Design the rear end shield of a servo motor. Datum: its face on the stator frame, shaft axis, z rearward, y up, right-handed.

- Frame: 127 across, corners relieved to 82, register 118.09 with a 1.5 O-ring in its mouth, out to radius 61.1, four M5 threads on a 136 circle at 30°.
- Bearing 47 × 14, z 3 to 17, sliding; behind it a wave washer 46.6 × 39.2, 2.2 high, 90 N.
- Encoder: seat at z 27.5, spigot 61.97 × 2.7, 1.5 O-ring, four M4 on a 90 circle at 40°. A 15 mm coupling passes through, and is turned to a mark here.
- Connector box: pad 58 wide at y 67.5, centred on x −13.5; window 30 × 17 at z 13.5, within a 38 × 24 gasket; four M3 at x −13.5 ± 25.5, z 4.25 and 23.25.
- Inside: windings and board from radius 30 to 55, z 10.6; a lead socket with its plug, 18 × 24, centred on x 40, y −0.4 and turned −15°, to z 18.2. An M4 earth screw.

The bearing carries 750 N. 100 °C, IP67; 30,000 yearly.

Bearing and frame register must share one axis, so spigot and bearing seat are turned in one chucking. The spigot is 118.06, for 0.03 of play; the seat is 47.02, so the outer ring can slide under the washer.

The body is A356, gravity die-cast. Thick M5 lugs run its full 27.5 mm beside a 5 mm back wall, and they need feeding as they freeze. A slide forms the window for the leads, which the main draw can't reach.

The hollow is 112 across, clear of the windings, and leaves 3 mm of wall in the spigot. A 55 mm boss carries the bearing, and a 26 mm hole lets the coupling through. The encoder's M4 holes are blind, in bosses that reach to z 16.5, so they don't leak.

The earth screw has its own spot face inside, at radius 42, left bare of paint for contact. A drilled dimple above the hole is the coupling's mark.

The model, in CadQuery:

```python
"""Rear bracket, built with z = 0 on the frame.

FRAME_Z, BRACKET_Z, REAR_BEARING_Z, POWER_Z and WING_MID_Z count from the motor's mounting face, 97 further forward.
"""

import math
import cadquery as cq

POURED_STOCK = 1.1
DRAFT, CORE_DRAFT = 1, 2
LEAD_IN = 0.5
EDGE_BREAK = 0.4  # round the turned faces that a hand meets
SPIGOT, SPIGOT_PLAY = 3, 0.03
REBATE_W = 2.1
REBATE_DEEP = 1.15
PITCH = {2: 0.4, 2.5: 0.45, 3: 0.5, 4: 0.7, 5: 0.8}
CLEARANCE = {2: 2.4, 2.5: 2.9, 3: 3.4, 4: 4.5, 5: 5.5}
DRILL_POINT, TAP_RUN_OUT = 140, 2  # degrees; pitches of drilled hole under a thread
FLANGE_T = 12
COLLAR_T = 5
TIE_PCD = 136
TIE_ANGLE = 30
TIE_M = 5
RIB_T, BOSS_D, LUG_CORE_D, LUG_CORE_AT = 3, 9, 8.5, (32.7, 56.7)
FRAME_W, FRAME_L, FRAME_FLAT, RELIEF_R, EDGE_R = 127, 80, 82, 11, 1
STATOR_D = 118
BRACKET_L = 27.5
FRAME_Z = FLANGE_T + COLLAR_T
BRACKET_Z = FRAME_Z + FRAME_L
BRACKET_HOLLOW_D, BRACKET_WALL, BRACKET_BOSS_D, BRACKET_HOLE_D = 112, 5, 55, 26
BRACKET_STUD_Z = 16.5  # the face of the screw bosses inside
EARTH_R = 42
EARTH_ANGLE = 160
EARTH_M = 4
EARTH_THREAD = 7.2
EARTH_SEAT_D, EARTH_SEAT_Z = 10, 17  # spot-faced, and left bare of paint
POWER_X, POWER_Z = -13.5, 101.5
PAD_W, PAD_Y = 58, 67.5
WING_SCREW_X = 25.5
WING_SCREW_PITCH = 19
BOX_M = 3
PAD_THREAD = 6.4
WINDOW_W = 30
WINDOW_L = 17
WINDOW_R = 3
REAR_SWELL = 0.09
REAR_BEARING, REAR_BEARING_Z = (20, 47, 14), 100  # 6204
SEAT_PLAY = 0.02
WAVE_ID = 39.2
WAVE_HIGH = 2.2
BRACKET_MARK_AT = (0, 17)
MARK_DEEP = 0.4
ENCODER_PCD = 90
BASE_SCREW_ANGLE = 40
BASE_M = 4
BASE_THREAD = 8
BASE_PILOT_D = 62


def polar(radius, angle):
    return radius * math.cos(math.radians(angle)), radius * math.sin(math.radians(angle))


def four(pcd, angle):
    return [polar(pcd / 2, angle + 90 * k) for k in range(4)]


def lean(height, angle):
    return height * math.tan(math.radians(angle))


def quartered(points):
    """One quarter of an outline, repeated all round."""
    turns = (lambda x, y: (x, y), lambda x, y: (-y, x), lambda x, y: (-x, -y), lambda x, y: (y, -x))
    return [(*turn(*p[:2]), *p[2:]) for turn in turns for p in points]


def neighbours(points):
    """Each point, between the one before and the one after."""
    return zip(points[-1:] + points[:-1], points, points[1:] + points[:1])


def corner(before, point, after):
    """Where a rounded corner begins, its middle, and where it ends."""
    tip = cq.Vector(*point[:2])
    back, on = (cq.Vector(*before[:2]) - tip).normalized(), (cq.Vector(*after[:2]) - tip).normalized()
    half, radius = back.getAngle(on) / 2, point[2]
    return tip + back * (radius / math.tan(half)), tip + (back + on).normalized() * (radius / math.sin(half) - radius), tip + on * (radius / math.tan(half))


def outline(workplane, points):
    """A closed wire through the points, with its corners rounded."""
    corners = [corner(a, p, b) if len(p) == 3 else [cq.Vector(*p)] for a, p, b in neighbours(points)]
    corners = [[(v.x, v.y) for v in c] for c in corners]
    path = workplane.moveTo(*corners[0][-1])
    for c in corners[1:] + corners[:1]:
        if len(c) == 3:
            path = path.lineTo(*c[0]).threePointArc(c[1], c[2])
        elif c is not corners[0]:
            path = path.lineTo(*c[0])
    return path.close()


def spun(contour):
    """A contour of (radius, z), revolved about z."""
    return outline(cq.Workplane("XZ"), contour).revolve(360, (0, 0, 0), (0, 1, 0))


def inset(points, depth):
    """A square-cornered outline, anticlockwise, drawn in by the depth; its roundings stay concentric."""
    moved = []
    for a, p, b in neighbours(points):
        tip = cq.Vector(*p[:2])
        come, go = (tip - cq.Vector(*a[:2])).normalized(), (cq.Vector(*b[:2]) - tip).normalized()
        moved.append((p[0] - depth * (come.y + go.y), p[1] + depth * (come.x + go.x), p[2] - depth * come.cross(go).z))
    return moved


def drafted(points, z0, z1, angle):
    """An outline at z0, drawn to z1 and narrowing by the angle."""
    start = outline(cq.Workplane("XY", origin=(0, 0, z0)), points).val()
    end = outline(cq.Workplane("XY", origin=(0, 0, z1)), inset(points, lean(abs(z1 - z0), angle))).val()
    return cq.Workplane(obj=cq.Solid.makeLoft([start, end], True))


def drafted_disc(d, z0, z1, angle):
    """A disc at z0, drawn to z1 and narrowing by the angle."""
    return spun([(0, z0), (d / 2, z0), (d / 2 - lean(abs(z1 - z0), angle), z1), (0, z1)])


def pad(width, length, radius):
    x, y = width / 2, length / 2
    return [(x, y, radius), (-x, y, radius), (-x, -y, radius), (x, -y, radius)]


def drilled_depth(m, thread):
    return thread + TAP_RUN_OUT * PITCH[m]


def tapped_hole(m, thread):
    """A blind tapped hole from z = 0 down."""
    core, deep = (m - PITCH[m]) / 2, drilled_depth(m, thread)
    return spun([(0, 0), (m / 2, 0), (m / 2, -thread), (core, -thread), (core, -deep), (0, -deep - lean(core, 90 - DRILL_POINT / 2))])


def rebate(radius, z, way, deep=REBATE_DEEP):
    """The mouth of a bore at z, with its O-ring seat and lead-in; the bore runs toward way."""
    floor = z + way * deep
    return [(radius + REBATE_W, z), (radius + REBATE_W, floor), (radius + 0.3, floor), (radius, floor + way * 0.3)]


def facing(z, way=1, at=(0, 0)):
    """The plane across the axis at z, looking toward way."""
    return cq.Plane(origin=(*at, z), xDir=(1, 0, 0), normal=(0, 0, way))


def upward(x, y, z):
    """The plane that looks up, on top of the motor; its y points to the shaft's end."""
    return cq.Plane(origin=(x, y, z), xDir=(1, 0, 0), normal=(0, 1, 0))


def placed(tool, points, plane="XY"):
    """The tool, repeated at points of the plane."""
    return cq.Workplane(plane).pushPoints(points).eachpoint(tool, True)


TIE_HOLES = four(TIE_PCD, TIE_ANGLE)
EARTH_AT = polar(EARTH_R, EARTH_ANGLE)
LUG_CORES = quartered([LUG_CORE_AT])  # the lugs without a screw are cored out
HALF, FLAT = FRAME_W / 2, FRAME_FLAT / 2
CORNER = [(HALF, FLAT, EDGE_R), (FLAT, FLAT, RELIEF_R), (FLAT, HALF, EDGE_R)]  # relieved for the mounting bolts
BASE_HOLES = four(ENCODER_PCD, BASE_SCREW_ANGLE)
REAR_SPIGOT_R, REAR_SEAT_R = (STATOR_D + REAR_SWELL - SPIGOT_PLAY) / 2, (REAR_BEARING[1] + SEAT_PLAY) / 2
BOSS_Z = REAR_BEARING_Z - BRACKET_Z - 0.5
WAVE_SEAT_Z = REAR_BEARING_Z + REAR_BEARING[2] + WAVE_HIGH - BRACKET_Z
BRACKET_RIM = math.ceil(math.hypot(POWER_X - PAD_W / 2, PAD_Y)) + 1
BRACKET_FRONT = [(REAR_SPIGOT_R - LEAD_IN, -SPIGOT), (REAR_SPIGOT_R, LEAD_IN - SPIGOT), (REAR_SPIGOT_R, 0), (BRACKET_RIM, 0)]
BRACKET_BORE = [(REAR_SEAT_R + LEAD_IN, BOSS_Z), (REAR_SEAT_R, BOSS_Z + LEAD_IN), (REAR_SEAT_R, WAVE_SEAT_Z), (WAVE_ID / 2 - 2, WAVE_SEAT_Z)]
BRACKET_BACK = [*rebate(BASE_PILOT_D / 2, BRACKET_L, -1), (BASE_PILOT_D / 2, BRACKET_L - SPIGOT), (BRACKET_HOLE_D / 2 - 1, BRACKET_L - SPIGOT)]
MARK_D = BASE_M - PITCH[BASE_M]
WING_MID_Z = BRACKET_Z + BRACKET_L / 2
WING_HOLES = [(sx * WING_SCREW_X, POWER_Z - WING_MID_Z + sy * WING_SCREW_PITCH / 2) for sx in (1, -1) for sy in (1, -1)]  # across and forward from the axis of the connector box's receptacle, at x -13.5, z 4.5 from the frame
WINDOW_AT = (0, POWER_Z - WING_MID_Z + 0.25)
PAD = upward(POWER_X, PAD_Y, POWER_Z - BRACKET_Z)


def bracket_hollow():
    """The room for the coil ends and the connection board, and the cored bearing seat."""
    wall, boss, floor = BRACKET_HOLLOW_D / 2, BRACKET_BOSS_D / 2, BRACKET_L - BRACKET_WALL
    step, cored = BASE_PILOT_D / 2 + 3.5, WAVE_SEAT_Z - POURED_STOCK
    hollow = spun([(0, -SPIGOT), (wall, -SPIGOT), (wall - 0.8, floor, 2), (step + 1.5, floor, 1), (step, floor - 2.5, 1), (boss + 0.7, floor - 2.5, 1.5), (boss, BOSS_Z), (REAR_SEAT_R - 1, BOSS_Z),
                   (REAR_SEAT_R - 1.6, cored, 1.5), (WAVE_ID / 2 - 1, cored), (WAVE_ID / 2 - 2, WAVE_SEAT_Z + 0.5), (BRACKET_HOLE_D / 2 + 0.3, WAVE_SEAT_Z + 0.5), (BRACKET_HOLE_D / 2, BRACKET_L - SPIGOT + POURED_STOCK), (0, BRACKET_L - SPIGOT + POURED_STOCK)])
    rib = drafted(pad(wall - boss + 3, RIB_T + 0.5, 0.5), floor + 1, BRACKET_STUD_Z + 1, CORE_DRAFT)
    ribs = cq.Workplane("XY").polarArray((wall + boss) / 2, BASE_SCREW_ANGLE, 360, 4).eachpoint(rib, True)
    return (
        hollow.cut(ribs)
        .cut(placed(drafted_disc(BOSS_D + 1, floor + 1, BRACKET_STUD_Z, CORE_DRAFT), BASE_HOLES))
        .cut(placed(drafted_disc(EARTH_SEAT_D, floor + 1, EARTH_SEAT_Z - POURED_STOCK, CORE_DRAFT), [EARTH_AT]))
    )


def bracket_window():
    """The leads' way out, formed by a slide."""
    return placed(drafted(pad(WINDOW_W, WINDOW_L, WINDOW_R), POURED_STOCK, -21, CORE_DRAFT), [WINDOW_AT], PAD)


def bracket_casting():
    back, left, right, top = BRACKET_L + POURED_STOCK, POWER_X - PAD_W / 2, POWER_X + PAD_W / 2, PAD_Y + POURED_STOCK
    shape = quartered(CORNER)
    shape[3:5] = [(right, HALF, 0.6), (right, top, 0.8), (left, top, 0.8), (left, FLAT, RELIEF_R - 1)]
    return (
        drafted(shape, -POURED_STOCK, back, DRAFT * 0.75)
        .union(drafted_disc(STATOR_D + 2.4 * POURED_STOCK, -POURED_STOCK, -SPIGOT, CORE_DRAFT))
        .cut(bracket_hollow())
        .cut(drafted_disc(BASE_PILOT_D - 2 * POURED_STOCK, back, BRACKET_L - SPIGOT + POURED_STOCK, 3))
        .cut(bracket_window())
        .cut(placed(drafted_disc(LUG_CORE_D, -POURED_STOCK, BRACKET_L - BRACKET_WALL, CORE_DRAFT), LUG_CORES))
    )


EARTH_SEAT = facing(EARTH_SEAT_Z, -1, EARTH_AT)

bracket = (
    bracket_casting()
    .cut(spun([*BRACKET_FRONT, (BRACKET_RIM, -SPIGOT)]))
    .cut(spun([(WAVE_ID / 2 - 2, BOSS_Z), *BRACKET_BORE]))
    .cut(spun([(BRACKET_HOLE_D / 2 - 1, BRACKET_L + 2), (BRACKET_RIM, BRACKET_L + 2), (BRACKET_RIM, BRACKET_L), *BRACKET_BACK]))
    .cut(cq.Workplane("XY").pushPoints(TIE_HOLES).circle(CLEARANCE[TIE_M] / 2).extrude(2 * BRACKET_L, both=True))
    .cut(placed(tapped_hole(BASE_M, BASE_THREAD), BASE_HOLES, facing(BRACKET_L)))
    .cut(cq.Workplane(EARTH_SEAT).circle(EARTH_SEAT_D / 2).extrude(2 * POURED_STOCK))
    .cut(placed(tapped_hole(EARTH_M, EARTH_THREAD), [(0, 0)], EARTH_SEAT))
)

# the mark is spotted with the encoder screws' drill
mark = spun([(0, 0), (MARK_D / 2, 0), (MARK_D / 2, -MARK_DEEP), (0, -MARK_DEEP - lean(MARK_D / 2, 90 - DRILL_POINT / 2))])
bracket = bracket.cut(placed(mark, [BRACKET_MARK_AT], facing(BRACKET_L - SPIGOT)))

bracket = (
    bracket
    .cut(cq.Workplane(PAD).box(PAD_W + 2, 2 * BRACKET_L, 2, centered=(True, True, False)))
    .cut(placed(tapped_hole(BOX_M, PAD_THREAD), WING_HOLES, PAD))
)

rim = bracket.faces(">Z").val().outerWire().Edges()
result = bracket.newObject(rim).chamfer(EDGE_BREAK)
```
